A feeder bowl twists on leaf springs 100 times a second. This floating base takes the reaction. Millimetres from the centre of its underside.

- Below: three rubber buffers, M10 studs 28 long, radius 175, at 45°, 165° and 285°.
- Three spring packs, 120° apart. The first bolts on, M12, at (186,-2.7,83.6), facing -y and 20° upward. Leaves are 35 wide; 10 to 13 a pack, 3 each with shim, under a 12 clamp. Each end pulls about 900 N either way.
- Three magnet brackets at height 77: M10 at (150,86) and (86,86), turned by 60°, 180° and 300°.
- Round it: a jacket of 437 bore, M5 at height 61, at 86°, 206° and 326°.
- On top: M16 × 1.5 cable gland in the centre, M3 at (66,±6), M4 at (135,18).
- Inertia at least three times the bowl side's 0.53 kg m².
- At most 105 kg.
- 100 yearly.

Inertia per kilogram comes from radius, so the disc fills the jacket at 436.8 mm. In grey iron, 77 mm high, it weighs about 10.2 litres × 7.2 = 73 kg. That gives ½ × 73 × 0.218² = 1.7 kg m², over three times the bowl's side.

Sand casting suits 100 a year. A solid disc 77 mm thick would cool slowly and shrink inside. A central well and two rings of grooves, cored 40 mm deep from below, leave walls 25 to 50 mm thick, and 58 mm where the lugs stand over a groove. The three ribs between the grooves carry the buffers' threads.

Three lugs rise 21 mm to the springs. Each gets a milled seat leaning 20° and a cheek 0.1 mm from the leaves' edge, which lines up the pack. The M12 threads are 32 deep, because a 70 mm bolt reaches 28 mm in when only ten leaves are fitted. 

A shallow moat round each lug lets the face mill run out.

CAD program (CadQuery, mm):

```python
"""Counter mass."""

import cadquery as cq
from math import asin, cos, degrees, radians, sin, tan

PITCH = {3: 0.5, 4: 0.7, 5: 0.8, 6: 1, 8: 1.25, 10: 1.5, 12: 1.75}
TAP_DRILL = {3: 2.5, 4: 3.3, 5: 4.2, 6: 5, 8: 6.8, 10: 8.5, 12: 10.2}
RUN_ON = 3  # pitches by which a blind core hole is deeper than its thread
GLAND_THREAD = (16, 1.5)
LEG_Z, LEG_L = 80, 500
DECK_Z = LEG_Z + LEG_L
DECK_T = 8
DECK_TOP = DECK_Z + DECK_T
BASE_T = 15
BASE_TOP = DECK_TOP + BASE_T
SPACER_H = 29
DRIVE_PLATE_T = 20
DRIVE_Z = BASE_TOP + SPACER_H + DRIVE_PLATE_T
DRIVE_D = 440
BUFFER_H = 30
BUFFER_STUD = 28
BUFFER_CIRCLE = 350
BUFFER_TURN = 45
MASS_Z, MASS_H, MASS_D = DRIVE_Z + BUFFER_H, 77, 436.8
MASS_TOP = MASS_Z + MASS_H
MASS_CHAMFER, MOAT, MOAT_W, GLAND_TAP = 2, 3, 8, 12
GROOVE_R, GROOVE_W, GROOVE_H, WELL_R, MASS_RIB = (94, 164), 22, 40, 33, 28
DRAFT, CAST_FILLET = 2, 4
JACKET_SCREW_Z = 61
JACKET_SCREW_TURN = 86
PACK_R, PACK_Y, PACK_Z, SPRING_LEAN = 186, 12, 806, 20  # a pack's middle lies close to a radius, where its leaves are sheared least
PACK_TURNS = (0, 120, 240)
LEAF_L = 106
LEAF_W = 35
LEAF_HOLES = 86
SPRING_TAP = 32
CHEEK, SEAT_RELIEF, SEAT_FLOOR = LEAF_W / 2 + 0.1, 8.5, -LEAF_L / 2 - 1  # a machined cheek lines up each pack's ends
LOWER_LUG = (152, 206, -48, 48, 21)
LUG_R = 10
MAGNET_R, MAGNET_Y, MAGNET_Z, MAGNET_TURN = 118, -10, 803, 60
BOWL_MAGNET = dict(leg=32, floor=MAGNET_Z - MASS_TOP, wall=14, screw=10)
EARTH_TAP = 9
DRIVE_EARTH = (135, 18)
TERMINAL_X = 66
TERMINAL_PITCH = 12


def pos(x, y, z=0):
    return cq.Location((x, y, z))


def turn_z(angle):
    return cq.Location((0, 0, 0), (0, 0, 1), angle)


def frame(point, x_dir, z_dir):
    return cq.Location(cq.Plane(origin=point, xDir=x_dir, normal=z_dir))


def polar(radius, angle):
    return cq.Vector(radius * cos(radians(angle)), radius * sin(radians(angle)), 0)


LEAN_SIN, LEAN_COS = sin(radians(SPRING_LEAN)), cos(radians(SPRING_LEAN))
PACKS = [turn_z(turn) * frame((PACK_R, PACK_Y, PACK_Z), (0, LEAN_SIN, LEAN_COS), (0, -LEAN_COS, LEAN_SIN)) for turn in PACK_TURNS]
MAGNETS = [turn_z(turn + MAGNET_TURN) * pos(MAGNET_R, MAGNET_Y, MAGNET_Z) for turn in PACK_TURNS]
JACKET_SCREWS = [turn_z(JACKET_SCREW_TURN + turn) * frame((DRIVE_D / 2, 0, JACKET_SCREW_Z), (0, 1, 0), (1, 0, 0)) for turn in PACK_TURNS]
TERMINAL_SCREWS = [pos(0, s * TERMINAL_PITCH / 2) for s in (-1, 1)]


def holes(part, places, diameter, depth):
    """Holes that run against the z of each place."""
    drill = cq.Solid.makeCylinder(diameter / 2, depth, cq.Vector(0, 0, -depth))
    for place in places:
        part = part.cut(cq.Workplane(obj=drill.moved(place)))
    return part


def tapped(part, places, size, depth):
    """Blind tapped holes: the thread, and the core hole beyond it."""
    part = holes(part, places, size, depth)
    return holes(part, places, TAP_DRILL[size], depth + RUN_ON * PITCH[size])


def raised(places, z):
    return [pos(0, 0, z) * place for place in places]


def drafted(z, x0, x1, y0, y1, height, radius, draft=DRAFT):
    """A cast block with round corners that narrows upwards from the height z."""
    root = cq.Sketch().rect(x1 - x0, y1 - y0).vertices().fillet(radius)
    return (
        cq.Workplane("XY", origin=((x0 + x1) / 2, (y0 + y1) / 2, z))
        .placeSketch(root)
        .extrude(height, taper=draft)
    )


def bracket_screws(leg, floor, wall, screw):
    """On top of the magnet bracket's foot."""
    return [pos(s * leg, 2 * leg + wall + 1.8 * screw, wall - floor) for s in (-1, 1)]


def seat_cut():
    """The cut for a spring pack's lower end, drawn as seen along its leaves: seat, relief for the cutter, cheek."""
    back = CHEEK - LEAF_W - 3 * SEAT_RELIEF
    return (
        cq.Workplane("YZ", origin=(SEAT_FLOOR, 0, 0))
        .moveTo(CHEEK, 0)
        .threePointArc((CHEEK + SEAT_RELIEF, SEAT_RELIEF), (CHEEK, 2 * SEAT_RELIEF))
        .lineTo(CHEEK, LEAF_L)
        .lineTo(back, LEAF_L)
        .lineTo(back, 0)
        .close()
        .extrude(LEAF_L)
    )


def spring_holes(z, end):
    """The lower (-1) or upper (1) spring bolts' holes in a casting whose origin is at the height z."""
    return raised([pack * pos(end * LEAF_HOLES / 2, 0) for pack in PACKS], -z)


def gland_hole(part, place, depth):
    part = holes(part, [place], GLAND_THREAD[0] - GLAND_THREAD[1], depth)
    return holes(part, [place], GLAND_THREAD[0], GLAND_TAP)


def groove_outline(radius, width, z):
    """An arc-shaped slot between two ribs."""
    rib = degrees(asin((MASS_RIB + GROOVE_W) / 2 / radius))
    start, middle, end = BUFFER_TURN + rib, BUFFER_TURN + 60, BUFFER_TURN + 120 - rib
    inner, outer = radius - width / 2, radius + width / 2
    first = polar(outer, start)
    return (
        cq.Workplane("XY", origin=(0, 0, z))
        .moveTo(first.x, first.y)
        .threePointArc(polar(outer, middle), polar(outer, end))
        .threePointArc(polar(radius, end) + polar(width / 2, end + 90), polar(inner, end))
        .threePointArc(polar(inner, middle), polar(inner, start))
        .threePointArc(polar(radius, start) + polar(width / 2, start - 90), first)
        .close()
        .val()
    )


def cast_counter_mass():
    """It is cored from below into rings and three ribs; each lug stands in a moat, where the face mill runs out."""
    deck = MASS_H - MOAT
    x0, x1, y0, y1, height = LOWER_LUG
    flare = MASS_H * tan(radians(DRAFT))
    core_z = GROOVE_H - MASS_H

    mass = cq.Workplane("XY").circle(MASS_D / 2).extrude(MASS_H).edges("<Z").chamfer(MASS_CHAMFER)

    well = cq.Solid.makeCone(WELL_R + flare, WELL_R, MASS_H, cq.Vector(0, 0, core_z))
    mass = mass.cut(cq.Workplane(obj=well).edges(">Z").fillet(CAST_FILLET))
    for radius in GROOVE_R:
        outlines = [groove_outline(radius, GROOVE_W + 2 * flare, core_z), groove_outline(radius, GROOVE_W, GROOVE_H)]
        groove = cq.Workplane(obj=cq.Solid.makeLoft(outlines, True)).edges(">Z").fillet(CAST_FILLET)
        for turn in PACK_TURNS:
            mass = mass.cut(groove.rotate((0, 0, 0), (0, 0, 1), turn))

    moat = drafted(deck, x0 - MOAT_W, MASS_D / 2 + 30, y0 - MOAT_W, y1 + MOAT_W, height, LUG_R + MOAT_W, -20)
    moat = moat.edges("<Z").fillet(CAST_FILLET)
    lug = drafted(deck, x0, x1, y0, y1, MOAT + height, LUG_R).edges(">Z").fillet(CAST_FILLET)
    for turn in PACK_TURNS:
        mass = mass.cut(moat.rotate((0, 0, 0), (0, 0, 1), turn))
        mass = mass.union(lug.rotate((0, 0, 0), (0, 0, 1), turn))

    # the edges round the lugs, on the moats' floors
    roots = [
        edge
        for face in mass.faces("|Z").vals()
        if abs(face.Center().z - deck) < 0.01
        for wire in face.innerWires()
        for edge in wire.Edges()
    ]
    return mass.newObject(roots).fillet(CAST_FILLET)


def counter_mass_threads():
    """Places, size and depth. While the mass is bare, the magnets' holes take eye bolts."""
    buffers = [polar(BUFFER_CIRCLE / 2, BUFFER_TURN + turn) for turn in PACK_TURNS]
    return [
        (raised([magnet * screw for magnet in MAGNETS for screw in bracket_screws(**BOWL_MAGNET)], -MASS_Z - BOWL_MAGNET["wall"]), 10, 20),
        ([pos(TERMINAL_X, 0, MASS_H) * screw for screw in TERMINAL_SCREWS], 3, EARTH_TAP),
        ([pos(*DRIVE_EARTH, MASS_H)], 4, EARTH_TAP),
        (JACKET_SCREWS, 5, 12),
        (spring_holes(MASS_Z, -1), 12, SPRING_TAP),
        ([frame(point.toTuple(), (1, 0, 0), (0, 0, -1)) for point in buffers], 10, BUFFER_STUD + 2),
    ]


mass = cast_counter_mass()
seat = seat_cut().val()
for pack in raised(PACKS, -MASS_Z):
    mass = mass.cut(cq.Workplane(obj=seat.moved(pack)))
for places, size, depth in counter_mass_threads():
    mass = tapped(mass, places, size, depth)
mass = gland_hole(mass, pos(0, 0, MASS_H), MASS_H)

result = mass
```
